Pairs of these wheels carry a tracked machine on the inside of its rubber track, one at each end of a roller shaft, and 5,600 are needed a year. From the roller's mid-plane outward, the wheel seats against a 35 mm collar at 62 mm, on a shaft of 24.96 mm that ends at 78 mm and continues as an M20 thread to 104 mm for a nut 30 mm across flats; the track offers a flat running surface from its guide horns, whose outer faces are at 40 mm, out to 100 mm. A guide bar with its bolts reaches 80 mm below the axle and must stay off the track, the next axle is 212 mm away, and one wheel may carry 4.0 kN in grit and water.

The guide bar needs a radius above 80 mm, and the next wheel limits the diameter to 212 mm. I choose 180 mm: 10 mm stays free under the bar's bolts and 32 mm between wheels.

The rim runs from 50 to 98 mm. It clears the horns by 10 mm and stays 2 mm inside the edge of the running surface. A 7 mm web stands at 71 mm, close to the rim's middle at 74, so the load hardly bends it. Four ribs on the outside stiffen it against side knocks.

This dished shape suits a steel casting, turned afterwards. 42CrMo4 lets the tread be induction hardened against grit.

The bore is ground to 25 mm for the shaft and steps down to 21 mm under the nut, so the nut's face bears fully. The step lies 1 mm beyond the shaft's end, so the nut clamps the hub against the collar.

CAD program (CadQuery, mm):

```python
"""Road wheel."""

from math import hypot, radians, tan
import cadquery as cq

BLEND = 2.5
ROAD_WHEEL_D = 180
WHEEL_IN, WHEEL_OUT, WHEEL_WEB, WHEEL_HUB = 50, 98, 71, 84
NUT_HOLE, BORE_RELIEF = 21, (77, 79)  # beyond its grinding relief a wheel's bore steps down to seat the M20 nut, ISO 273 fine
ROLLER_BEARING = 48
COLLAR = 14
WHEEL_BACK = ROLLER_BEARING + COLLAR


def wheel_profile(d):
    """The machined (radius, z) section, with the chamfers and the relief's corner radius of the bore."""
    r, nut = d / 2, NUT_HOLE / 2
    return (
        cq.Workplane("XZ")
        .moveTo(r - 5, 47)
        .lineTo(r, WHEEL_IN + 2)
        .lineTo(r, WHEEL_OUT - 2)
        .lineTo(r - 5, 101)
        .lineTo(30, 101)
        .lineTo(30, WHEEL_HUB)
        .lineTo(nut + 0.3, WHEEL_HUB)
        .lineTo(nut, WHEEL_HUB - 0.3)
        .lineTo(nut, BORE_RELIEF[1])
        .lineTo(12.5, BORE_RELIEF[1])
        .threePointArc((12.5 + 0.5 * 0.5**0.5, BORE_RELIEF[1] - 0.5 + 0.5 * 0.5**0.5), (13, BORE_RELIEF[1] - 0.5))
        .lineTo(13, BORE_RELIEF[0])
        .lineTo(12.5, BORE_RELIEF[0])
        .lineTo(12.5, WHEEL_BACK + 0.6)
        .lineTo(13.1, WHEEL_BACK)
        .lineTo(30, WHEEL_BACK)
        .lineTo(30, 47)
        .close()
    )


def circles(radius, low=WHEEL_IN - 1, high=WHEEL_OUT + 1):
    """Picks the round edges of one radius between two levels."""
    return lambda e: abs(e.radius() - radius) < 0.01 and low < e.Center().z < high


def rib(points, thick, z):
    """A drafted radial rib that stands on level z; points are (radius, height)."""
    slope = tan(radians(3))
    rows = []
    for r, top in points:
        half = thick / 2 - (top - z) * slope
        corners = [(r, -thick / 2, z), (r, thick / 2, z), (r, half, top), (r, -half, top)]
        rows.append(cq.Wire.makePolygon([cq.Vector(*p) for p in corners], close=True))
    return cq.Workplane(obj=cq.Solid.makeLoft(rows, True))


def rib_corner(edge):
    """Picks the inside corners round the ribs, not the long edges of their crests."""
    c = edge.Center()
    on_rib = hypot(c.x, c.y) > 20 and abs(abs(c.x) - abs(c.y)) < 6
    crest = edge.Length() > 20 and c.z > WHEEL_WEB + 5
    return on_rib and not crest


def wheel_casting(d):
    web, rim = WHEEL_WEB, d / 2 - 8
    casting = (
        cq.Workplane("XZ")
        .polyline([
            (0, WHEEL_BACK - 2), (25, WHEEL_BACK - 2), (25.5, web - 3.5), (rim - 0.5, web - 3.5),
            (rim + 0.5, WHEEL_IN), (d / 2 + 2, WHEEL_IN), (d / 2 + 2.6, web), (d / 2 + 2, WHEEL_OUT),
            (rim + 0.5, WHEEL_OUT), (rim - 0.5, web + 3.5), (25.5, web + 3.5), (25, WHEEL_HUB + 2),
            (0, WHEEL_HUB + 2),
        ])
        .close()
        .revolve(360, (0, 0, 0), (0, 1, 0))
    )
    casting = casting.edges("%CIRCLE").filter(circles(25.5, high=web)).fillet(4)
    casting = casting.edges("%CIRCLE").filter(circles(25.5, low=web)).fillet(5)
    casting = casting.edges("%CIRCLE").filter(circles(rim - 0.5)).fillet(5)
    casting = casting.edges("%CIRCLE").filter(circles(rim + 0.5)).fillet(2)

    spoke = rib([(22, WHEEL_HUB - 2), (rim + 3, WHEEL_HUB + 4)], 8, web)
    for angle in (45, 135, 225, 315):
        casting = casting.union(spoke.rotate((0, 0, 0), (0, 0, 1), angle))
    return casting.edges().filter(rib_corner).fillet(BLEND)


d = ROAD_WHEEL_D

result = wheel_casting(d).intersect(wheel_profile(d).revolve(360, (0, 0, 0), (0, 1, 0)))
```
